To unplug a charging gun, a robot must press the thumb pad of the gun's rocker latch. Measure from the gun's axis and its back end. The pad's face lies 37.2 mm out, from 31 to 56 mm along, is 12 mm wide, and turns about a pin at 120 mm; its stop comes at 3°. On both sides of it stand plastic walls 35 mm out and 12.5 mm apart. A small actuator runs parallel to the gun, 41 mm from its axis, with 40 N and 20 mm of stroke. Its rod is Ø8 and ends 4 mm along in an M5 stud 9 mm long. The part on that rod must work the pad without wearing it, up to 40 times a day outdoors. Fifty are made a year.

The rod moves along the gun while the pad must move toward it, so the part is a wedge. Made as a cone, it works in any position round its thread.

The body is Ø16. Its side reaches 33 mm from the gun's axis and presses the pad in by about 4 mm, or 2.8° of the 3° allowed. The walls beside the pad set the upper limit: Ø16 passes them with 0.7 mm to spare, Ø18 would strike.

The cone tapers to Ø6 over 12 mm. At rest its tip lies short of the pad and 0.8 mm outside its face, so it always enters from outside. With friction of 0.2 the slope turns 40 N into about 60 N on the pad.

Acetal slides dry on the plastic pad. The piece is 22 mm long, turned and parted off, with a blind M5 thread in its back.

The part in build123d (millimetres):

```python
"""Latch cam."""

from functools import cache
from build123d import *

PITCH = {3: 0.5, 4: 0.7, 5: 0.8, 6: 1.0, 8: 1.25, 10: 1.5, 20: 1.5}
TAP_DRILL = {3: 2.5, 4: 3.3, 5: 4.2, 6: 5.0, 8: 6.8, 10: 8.5}
LEAD_IN = 0.5
LATCH_CAM_D = 16
LATCH_CAM_TIP = 6
LATCH_CAM_L = 22
LATCH_CAM_CONE = 12
FLIP = Rot(180, 0, 0)


def half_section(*corners):
    """A half section to revolve about Z, from corners (diameter, z) or (diameter, z, chamfer)."""
    spots = [Vector(c[0] / 2, c[1]) for c in corners]
    points = []
    for k, corner in enumerate(corners):
        if len(corner) > 2:
            points += [spots[k] + (spots[n % len(spots)] - spots[k]).normalized() * corner[2] for n in (k - 1, k + 1)]
        else:
            points.append(spots[k])
    with BuildSketch(Plane.XZ) as half:
        Polygon(*points, align=None)
    return half.sketch


def cut_hole(places, *steps):
    """Cuts a hole of steps (diameter, depth) below each place."""
    cutter = Solid.revolve(half_section((0, 0), *((d, -depth) for d, depth in steps), (0, -steps[-1][1])).face(), 360, Axis.Z)
    with Locations(*places):
        add(cutter, mode=Mode.SUBTRACT)


def tap_blind(places, m, engaged):
    """A blind thread for a screw that enters so far."""
    depth = engaged + 1.5 * PITCH[m]
    cut_hole(places, (m, 0), (m, depth), (TAP_DRILL[m], depth), (TAP_DRILL[m], depth + 2 * PITCH[m]))


@cache
def make_latch_cam():
    """Screwed on the pusher's rod, its cone rides onto the rocker's thumb pad and presses it in.
    Z is the rod's axis, 41 from the gun's; z = 0 on the cam's back, at rest 4 along from the gun's back end."""
    with BuildPart() as cam:
        revolve(half_section((0, 0), (LATCH_CAM_D, 0, LEAD_IN), (LATCH_CAM_D, LATCH_CAM_L - LATCH_CAM_CONE), (LATCH_CAM_TIP, LATCH_CAM_L), (0, LATCH_CAM_L)), Axis.Z)
        tap_blind([FLIP], 5, 9)
    return cam.part


result = make_latch_cam()
```
